Please design the rear half of a friction clamp that lets an operator tilt a screen on a fixed horizontal tube. 300 a year, for indoor workshops.

The datum is the tube's axis. The tube is 38 mm in diameter. Two strips of nylon tape, 15 mm wide and 0.5 mm thick, line your half, centred 12 mm either side of the middle. The front half is 40 mm wide and 68 mm high, and its face lies 1 mm in front of the axis. It has M5 threads 12 mm either side of the middle and 26.5 mm above and below the axis.

Four M5 × 35 cap screws pull the halves together through springs 9.6 mm in outside diameter. Pressed to 16 mm, each gives 130 N. Nothing may stand out at the back.

An M4 cap screw in the tube's rear, with a head 7 mm in diameter and 4 mm high, must limit the tilt to 25° in all. At mid-tilt it points straight back.

The springs set the thickness. Their seats lie 5 mm behind the axis. Adding 16 mm of spring and a 5 mm screw head gives 26 mm, so the heads end flush with the back.

The part is milled from 6061-T6 and black anodised, 40 × 68 mm to match the front half. Its face starts 1 mm behind the axis. That leaves a 2 mm gap between the halves, so the springs squeeze the tube and the halves never meet. The seat is 39 mm in diameter, for the tube and two thicknesses of tape. It runs straight through, so it is cut with the outline.

Each spring sits in an 11 mm counterbore, 21 mm deep, over a 4 mm floor with a 5.5 mm hole. About 2 mm of wall remains beside the tube's seat and at the outer edge.

The stop screw's head runs in an upright slot, 7.2 mm wide, between the tapes. Its length is 2 × (23 sin 12.5° + 3.5 cos 12.5°) = 16.8 mm, which gives the 25°.

The model, in FreeCAD:

```python
"""Tilt cap."""

import math
import FreeCAD as App
import Part
from FreeCAD import Vector

ARM_D = 38
CLAMP_W = 40
CLAMP_H = 68
CLAMP_T = 26
CLAMP_SCREWS = (12, 26.5)
LINER_T = 0.5
SPRING_D = 9.6
SPRING_SEAT = 5
CLEAR = {3: 3.4, 4: 4.5, 5: 5.5, 6: 6.6, 8: 9}
BACK = Vector(0, 1, 0)


def both(size):
    return -size, size


def block(xs, ys, zs):
    """A box between two x, two y and two z."""
    sizes = [abs(b - a) for a, b in (xs, ys, zs)]
    return Part.makeBox(*sizes, Vector(min(xs), min(ys), min(zs)))


def clamp_half(way):
    """The halves stand 2 apart, so that their springs squeeze the tube."""
    half = block(both(CLAMP_W / 2), (way, way * CLAMP_T), both(CLAMP_H / 2))
    tube = Part.makeCylinder(ARM_D / 2 + LINER_T, CLAMP_W,
                             Vector(-CLAMP_W / 2, 0, 0), Vector(1, 0, 0))
    return half.cut(tube)


def slot(length, width):
    """A slot along z, cut through the clamp's thickness."""
    r = width / 2
    h = length / 2 - r
    wire = Part.Wire([
        Part.LineSegment(Vector(r, 0, -h), Vector(r, 0, h)).toShape(),
        Part.Arc(Vector(r, 0, h), Vector(0, 0, h + r), Vector(-r, 0, h)).toShape(),
        Part.LineSegment(Vector(-r, 0, h), Vector(-r, 0, -h)).toShape(),
        Part.Arc(Vector(-r, 0, -h), Vector(0, 0, -h - r), Vector(r, 0, -h)).toShape(),
    ])
    return Part.Face(wire).extrude(BACK * CLAMP_T)


cap = clamp_half(1)
cap = cap.cut(slot(16.8, 7.2))  # the stop screw's head runs in this slot
for x in both(CLAMP_SCREWS[0]):
    for z in both(CLAMP_SCREWS[1]):
        hole = Part.makeCylinder(CLEAR[5] / 2, CLAMP_T, Vector(x, 0, z), BACK)
        spring = Part.makeCylinder(math.ceil(SPRING_D + 0.5) / 2, CLAMP_T - SPRING_SEAT,
                                   Vector(x, SPRING_SEAT, z), BACK)
        cap = cap.cut(hole).cut(spring)

result = cap.removeSplitter()
Part.show(result)
```
